Each end of an indexer's cam shaft runs in a taper roller bearing. This part holds that bearing in the housing wall and lets a fitter move the shaft about 0.08 mm toward the driven turret, from outside, without moving it lengthwise.

Positions are in mm, inward from the wall's outer face.

- Housing: plain 150 bore from 0 to 76, opening to 152 over the last 2, with a flat face at its inner end. An M12 set screw in the housing, 18 in, presses on the sleeve and locks its angle. The bore's centre is offset 0.5 from the shaft's axis, square to the direction of adjustment.
- Bearing cup: 110 outside, from 40 to 66.5.
- Preload ring: plain 120 head from -30 to 0, M120 × 2 thread from 0 to 20, then a 110 nose with an O-ring, up to the cup.
- A bracket outside leaves a 160 opening.
- Loads: 18 kN radial; 7.4 kN cam thrust outward, plus preload.
- Oil inside must not leak.
- 240 a year.

The shaft must shift sideways while its bearing stays put lengthwise, so the sleeve turns in a plain seat and its bore is 0.5 mm off centre. A shift of 0.08 mm takes about 9° of rotation, and the unwanted movement square to it is only 0.006 mm.

Thrust pushes outward, so a 160 mm collar sits behind the housing wall. With the lead-in at the bore's mouth, it bears on about 1,960 mm², or 4 MPa under the cam's thrust.

The outer rim stands 15 mm proud and has six 8 mm holes for a hook spanner. It passes inside the bracket's opening, but is turned with the bracket off. A tapped hole in the rim takes the preload ring's set screw and marks the thick side, so that a pair can be turned alike. An O-ring groove 66 mm in keeps the oil back.

C45 hollow bar is turned, with the bore cut off centre. The wall round the cup is at least 19 mm, and 17 mm under the O-ring groove.

CAD program (FreeCAD, mm):

```python
"""Eccentric sleeve."""

import math
import FreeCAD as App
import Part
from FreeCAD import Vector

SLIP = 0.04
GAP = 0.5
EDGE = 1
GROOVE_W = 4
GROOVE_DEPTH = 2.4
TAPER_D = 110
SLEEVE_D = 150
RING_D = 120
ECCENTRIC, SLEEVE_L, SLEEVE_COLLAR_D, SLEEVE_COLLAR_Z, SLEEVE_ORING_Z = 0.5, 86, 160, 76, 66
SOCKET_L = 28
RIM = 15  # the sleeve stands so far out of the housing, and the ring out of the sleeve
PIN_HOLES, PIN_HOLE_D, PIN_HOLE_L = 6, 8, 7  # round each rim, for a DIN 1810 B hook spanner
RING_SCREW_D = 6
SLEEVE_STEPS = [(SLEEVE_D - SLIP, -RIM, GAP), (SLEEVE_D - SLIP, SLEEVE_COLLAR_Z), (SLEEVE_COLLAR_D, SLEEVE_COLLAR_Z), (SLEEVE_COLLAR_D, SLEEVE_L, EDGE)]


def turned(*steps):
    """Revolves an outline of (diameter, z) corners about Z; a third number chamfers that corner."""
    points = [Vector(d / 2, 0, z) for d, z in chamfered(steps)]
    section = Part.Face(Part.makePolygon(points + points[:1]))
    return section.revolve(Vector(0, 0, 0), Vector(0, 0, 1), 360)


def chamfered(steps):
    """The plain (diameter, z) corners of such an outline."""
    corners = []
    for before, (d, z, *edge), after in zip([steps[-1], *steps], steps, [*steps[1:], steps[0]]):
        for other in (before, after) if edge else ():
            share = edge[0] / math.hypot((other[0] - d) / 2, other[1] - z)
            corners.append((d + (other[0] - d) * share, z + (other[1] - z) * share))
        corners += [] if edge else [(d, z)]
    return corners


def hoop(bore, outside, z0, z1):
    return (bore, z0), (outside, z0), (outside, z1), (bore, z1)


def oring_groove(d, z):
    """Floor, outside, start and end of the groove in a spigot."""
    return d - 2 * GROOVE_DEPTH, d + GAP, z - GROOVE_W / 2, z + GROOVE_W / 2


def rim_holes(d, z):
    """Drilled holes for the hook spanner's pin"""
    hole = Part.makeCylinder(PIN_HOLE_D / 2, 2 * PIN_HOLE_L, Vector(d / 2 - PIN_HOLE_L, 0, z), Vector(1, 0, 0))
    return [hole.rotated(Vector(0, 0, 0), Vector(0, 0, 1), i * 360 / PIN_HOLES) for i in range(PIN_HOLES)]


# turns in a plain seat; the bearing's thrust holds its collar against the housing; M120 x 2 inside
sleeve = turned((0, -RIM), *SLEEVE_STEPS, (0, SLEEVE_L))
sleeve = sleeve.cut(turned(*hoop(*oring_groove(SLEEVE_D, SLEEVE_ORING_Z))))

sleeve = sleeve.cut(Part.makeCylinder(TAPER_D / 2, SLEEVE_L + RIM + 2, Vector(0, ECCENTRIC, -RIM - 1)))
sleeve = sleeve.cut(Part.makeCylinder(RING_D / 2, SOCKET_L + RIM + 1, Vector(0, ECCENTRIC, -RIM - 1)))
sleeve = sleeve.cut(Part.makeCylinder((RING_D + GAP) / 2, RIM + 1, Vector(0, ECCENTRIC, -RIM - 1)))
# lead-in for the cup and the O-ring
sleeve = sleeve.cut(Part.makeCone(TAPER_D / 2 + EDGE, TAPER_D / 2, EDGE, Vector(0, ECCENTRIC, SOCKET_L)))

for hole in rim_holes(SLEEVE_D, -RIM / 2):
    sleeve = sleeve.cut(hole)
# the ring's set screw, which also marks the thick side
sleeve = sleeve.cut(Part.makeCylinder(RING_SCREW_D / 2, SLEEVE_D - RING_D, Vector(0, -SLEEVE_D / 2 - 1, -RIM / 2), Vector(0, 1, 0)))

result = sleeve.removeSplitter()
Part.show(result)
```
